- Keeps spray out of a motor controller's housing on a drone's arm.
- Below: a flat plastic deck, open to the arm's tube through a 17 mm hole for the supply wires. Above: a metal lid, 132 x 47 outside, corner radius 6, wall 2. Hard stops hold the lid's rim 1.2 above the deck.
- One short end of the lid has a notch for the motor's leads. It is 24 wide at the deck, narrows 3 degrees a side and ends 11 above the deck.
- Three silicone-insulated leads, 4.6 across, leave through the notch side by side, 6.5 apart, their centres 6.9 above the deck.
- The lid runs hot in flight and is hosed down cold afterwards.
- Needed: 120,000 a year.

Two leaks have to be closed: the long joint under the rim, and the notch with three wires in it. One moulded piece does both, where a cut flat gasket would leave the notch open. Silicone keeps its spring through the lid's heat.

- The ring is 1.5 mm thick and 2.5 wide. The hard stops leave 1.2 mm, so it is squeezed by 20 % wherever the rim lies on it.
- At the notch the ring rises into a tongue 11.3 mm high and 24.4 wide at its foot. That is 0.4 wider and 0.3 higher than the notch, so the closing lid presses on it from three sides, though by less than 3 % of its height and width.
- The tongue tapers with the notch and thins from 2.5 to 1.8 mm, so the lid slides over it without rolling it up.
- Three 4.2 mm holes grip the 4.6 mm leads. They lie across the mould's pull, so pins on a slide form them.
- Holes as wide as the leads would have no grip of their own, and the moulding's tolerance could use up the lid's 0.3 mm of squeeze; when the lid is hosed down, the jet could then drive water in along the leads. At 4.2 mm, each lead stretches its hole by about 10 % and spreads the tongue against the notch. Above and below a lead, 7.1 mm of silicone then has 6.4 mm of room, which is a squeeze of 0.7 mm or 10 %.

CAD program (CadQuery, mm):

```python
"""Controller gasket. Lies under the lid's rim; its tongue fills the lid's notch round the phase wires.
Drawn in its place on the arm: z counts from the arm tube's axis, so the deck is at 19.5; x counts from the motor's axis, with the notch's end at -60."""

import cadquery as cq

ESC_BACK, ESC_FRONT, ESC_HALF = -192, -60, 23.5
ESC_DECK = 19.5
ESC_BOARD_Z = 22.5
ESC_TOP = 32.5
GASKET_T, PHASE_D, PHASE_PITCH = 1.5, 4.6, 6.5  # the lid squeezes its gasket to 1.2
PHASE_HOLE = 4.2  # the leads stretch their holes, and so seal them
BOARD_T = 1.6


def block(z0, z1, x0, x1, y0, y1, r):
    return (
        cq.Workplane("XY", origin=((x0 + x1) / 2, (y0 + y1) / 2, z0))
        .rect(x1 - x0, y1 - y0)
        .extrude(z1 - z0)
        .edges("|Z")
        .fillet(r)
    )


phase_ways = (
    cq.Workplane("YZ", origin=(ESC_FRONT - 2.5, 0, ESC_BOARD_Z + BOARD_T + PHASE_D / 2))
    .pushPoints([(k * PHASE_PITCH, 0) for k in (1, 0, -1)])
    .circle(PHASE_HOLE / 2)
    .extrude(40)
)

tongue = (
    cq.Workplane("XY", origin=(0, 0, ESC_DECK))
    .moveTo(ESC_FRONT - 1.25, 0)
    .rect(2.5, 2 * 12.2)
    .workplane(offset=ESC_TOP - 1.7 - ESC_DECK)
    .moveTo(ESC_FRONT - 1.4, 0)
    .rect(1.8, 2 * 11.6)
    .loft(ruled=True)
)

gasket = (
    block(ESC_DECK, ESC_DECK + GASKET_T, ESC_BACK, ESC_FRONT, -ESC_HALF, ESC_HALF, 6)
    .cut(block(ESC_DECK, ESC_DECK + GASKET_T, ESC_BACK + 2.5, ESC_FRONT - 2.5, 2.5 - ESC_HALF, ESC_HALF - 2.5, 3.5))
    .union(tongue)
    .cut(phase_ways)
)

result = gasket
```
